Two ears hold a 21.2 kg shelf in a 19-inch rack, with nothing under its rear. Datum: where the ear's front face meets the shelf's side, at half height; x outwards, y back, z up, in mm.

- Rack: EIA-310, 4U. The panel ends at x 20.3 and is 177 high. M6 screws at x 11.55, z ±50.8; the rack's hole spacing across varies by ±1.6.
- Shelf side: four M4 threads at y 18, z ±22.5 and ±67.5.
- The rack opening leaves 4 mm beside the shelf, screw heads included.
- Load on each ear: 104 N down, acting about 143 mm behind the rack face.
- Indoor or cabinet air, visible from the front.
- 3,000 a year, left and right together.

Only 4 mm is free beside the shelf, and that decides the thickness. A 2 mm leg takes an M4 countersunk head 1.75 mm deep, flush. A pan head 3.1 mm high on the same leg would need 5.1 mm.

The load tips the ear about its top edge and pulls on the lower rack screw: 104 x 143 / 139 = 107 N. It acts 9.5 mm from the leg. Spread over a strip of about 31 mm, that gives 107 x 9.5 / (31 x 2² / 6) = 49 MPa, an estimate still to be tested, and modest for steel.

The ear is galvanised steel, punched, bent once and powder coated. Slots of 8.5 x 7 let the M6 screws follow the rack's spacing. They start 3.3 mm from the bend. Every hole is symmetrical about half height, so the same piece, turned upside down, serves the other side.

The model, in OpenSCAD:

```openscad
// Ear. Origin: where its face meets the chassis side, at half height. The left ear is the same, upside down.

$fn = 96;

WIDTH = 442;
HEIGHT = 177;
SIDE = WIDTH / 2;
M4_CLEAR = 4.6;
SUNK_HEAD = 7.5;  // M4 low head, for thin sheet
RACK_WIDTH = 482.6;
RACK_HOLES = 465.1;
RACK_RISE = 101.6;
EAR_T = 2;
EAR_LEG = 28;
EAR_SLOT = [8.5, 7];
EAR_R = 3;
EAR_SCREW_Y = 18;
EAR_SCREW_Z = [-67.5, -22.5, 22.5, 67.5];

reach = RACK_WIDTH / 2 - SIDE;
eps = 0.01;

// Points of an arc about the centre of the bend
function bend(r, from, to) = [
    for (i = [0 : $fn / 4])
        let (a = from + (to - from) * i / ($fn / 4))
        [2 * EAR_T + r * cos(a), 2 * EAR_T + r * sin(a)]
];

// A square bend between the face and its leg
module profile() {
    polygon(concat(
        [[reach + eps, 0], [reach + eps, EAR_T]],
        bend(EAR_T, 270, 180),
        [[EAR_T, EAR_LEG], [0, EAR_LEG]],
        bend(2 * EAR_T, 180, 270)
    ));
}

// Front view, with the outer corners rounded
module outline() {
    hull() {
        translate([-eps, -HEIGHT / 2])
            square([EAR_R, HEIGHT]);
        for (s = [-1, 1])
            translate([reach - EAR_R, s * (HEIGHT / 2 - EAR_R)])
                circle(r = EAR_R);
    }
}

module slot() {
    rotate([-90, 0, 0])
        translate([0, 0, -eps])
            linear_extrude(EAR_T + 2 * eps)
                hull()
                    for (s = [-1, 1])
                        translate([s * (EAR_SLOT[0] - EAR_SLOT[1]) / 2, 0])
                            circle(d = EAR_SLOT[1]);
}

module countersunk_hole() {
    rotate([0, -90, 0])
        translate([0, 0, -eps]) {
            cylinder(d = M4_CLEAR, h = EAR_T + 2 * eps);
            cylinder(
                d1 = SUNK_HEAD + 2 * eps,
                d2 = M4_CLEAR,
                h = (SUNK_HEAD - M4_CLEAR) / 2 + eps
            );
        }
}

module ear() {
    difference() {
        intersection() {
            linear_extrude(HEIGHT + 2 * eps, center = true)
                profile();
            translate([0, EAR_LEG + eps, 0])
                rotate([90, 0, 0])
                    linear_extrude(EAR_LEG + 2 * eps)
                        outline();
        }

        // Rack slots
        for (s = [-1, 1])
            translate([RACK_HOLES / 2 - SIDE, 0, s * RACK_RISE / 2])
                slot();

        // Countersunk screws into the chassis side
        for (z = EAR_SCREW_Z)
            translate([EAR_T, EAR_SCREW_Y, z])
                countersunk_hole();
    }
}

ear();
```
